In a control valve, the drive's rod stands end to end on the plug's stem. A pair of these parts ties the two together, so that the rod can also pull.

1. Datum: the plane where the two ends touch.
2. Each end has a head 10 mm across and 5 mm long. A 45° shoulder then leads to a 7 mm neck, which ends 13.5 mm from the datum.
3. Push passes straight from head to head. Pull is slight in normal use, but reaches 5.5 kN if the plug sticks with 6 bar on the drive.
4. There must be no end play.
5. Pillars stand on two opposite sides, their faces 26 mm from the axis. A fixed guide sleeve round the rod ends 40 mm above the datum with the valve shut, and the datum rises 20 mm as it opens.
6. It comes apart sideways with spanners, in a washed-down room.
7. 2,000 a year, both of a pair alike.

Play vanishes if the shells wedge on the 45° shoulders, so the inside copies those cones and clears everything else: 10.6 mm round the heads, 7.4 mm round the necks. Each shell stops 1 mm short of the middle, and the 2 mm gap keeps the wedge tight.

The shape is ribbed, with 2.5 mm walls, and is investment cast in 304 with its bolt holes. The wax is drawn along the bolts. At 26 mm high it fits between the necks' ends.

Two M5 bolts sit 27 mm apart in a strip that is 5.5 mm thick under their heads. A stuck plug spreads the shells with 2 × 5,500 / π = 3.5 kN, or 1.75 kN a bolt. Tightening to 2 N·m gives about 2 kN.

Bolts at 2 kN already press each cone with π × 2,000 = 6.3 kN, friction left out, and a pull of 5.5 kN only takes load off the ends that touch. The cones bear this on some 30 mm², at about 210 MPa. That is the yield of 304, and is the part's limit.

The coupling can crush a finger: the space between the shells and the guide sleeve closes from 27 mm to 7 mm as the valve opens, with up to 5.5 kN behind it. A finger needs 25 mm, and no shape of shell can leave that, as the datum itself comes within 20 mm of the sleeve. So the pillars' designer is asked for a guard of 1.5 mm sheet in 304. It closes both open sides between the pillars, over their full 121 mm but for a 4 mm slot at the foot, where wash water drains. It stands at least 30 mm from the axis, 9 mm clear of the shells, and comes off only with a tool. The valve must not run without it.

The part in CadQuery (millimetres):

```python
"""Coupling shell."""

import cadquery as cq

ROD_R = 5
NECK_R = 3.5
HEAD_H = 5
SHELL_GAP, SHELL_T, SHELL_H, SHELL_L, WING_X, STRIP_X, SHELL_BOLT = 1, 2.5, 13, 19, 16, 6.5, 13.5
SHELL_BORE = [(0, SHELL_H), (NECK_R + 0.2, SHELL_H), (NECK_R + 0.2, HEAD_H + ROD_R - NECK_R - 0.2), (ROD_R + 0.3, HEAD_H - 0.3)]
SHELL_HOLES, SHELL_HOLE_D = [(SHELL_BOLT, 0), (-SHELL_BOLT, 0)], 5.5


def mirrored(half):
    """An outline's upper half, joined to its image below."""
    return [*half, *[(r, -z) for r, z in reversed(half)]]


def shell_room():
    """The necks and heads that a coupling shell closes round."""
    return cq.Workplane("XZ").polyline(mirrored(SHELL_BORE)).close().revolve(360, (0, 0, 0), (0, 1, 0))


back = SHELL_GAP + SHELL_T
part = (
    cq.Workplane("XY")
    .polyline(mirrored([(SHELL_GAP, SHELL_L), (8, SHELL_L), (WING_X, 7)]))
    .close()
    .extrude(SHELL_H, both=True)
    .edges("|Z and (not <X)")
    .fillet(6)
    .edges("|Y and <X")
    .fillet(SHELL_T - 0.5)
)
cavity = (
    cq.Workplane("XZ", origin=(back + WING_X, 0, 0))
    .rect(2 * WING_X, 2 * (SHELL_H - SHELL_T))
    .extrude(SHELL_L, both=True)
    .edges("|Y")
    .fillet(0.8)
)
strip = (
    cq.Workplane("YZ")
    .polyline(mirrored([(SHELL_L + 2, 1.5), (SHELL_L - 1, 5), (1 - SHELL_L, 5), (-SHELL_L - 2, 1.5)]))
    .close()
    .extrude(STRIP_X)
)
neck = cq.Workplane("XY").circle(NECK_R + SHELL_T).extrude(SHELL_H - SHELL_T / 2, both=True)
head = cq.Workplane("XY").circle(ROD_R + SHELL_T).extrude(HEAD_H + 1.5, both=True)
beyond_gap = (
    cq.Workplane("YZ", origin=(SHELL_GAP, 0, 0))
    .rect(4 * SHELL_L, 4 * SHELL_H)
    .extrude(-2 * SHELL_L)
)
bolt_holes = (
    cq.Workplane("YZ", origin=(STRIP_X, 0, 0))
    .pushPoints(SHELL_HOLES)
    .circle(SHELL_HOLE_D / 2)
    .extrude(-STRIP_X)
)

result = (
    part.cut(cavity)
    .union(strip)
    .union(neck)
    .union(head)
    .cut(shell_room())
    .cut(beyond_gap)
    .cut(bolt_holes)
)
```
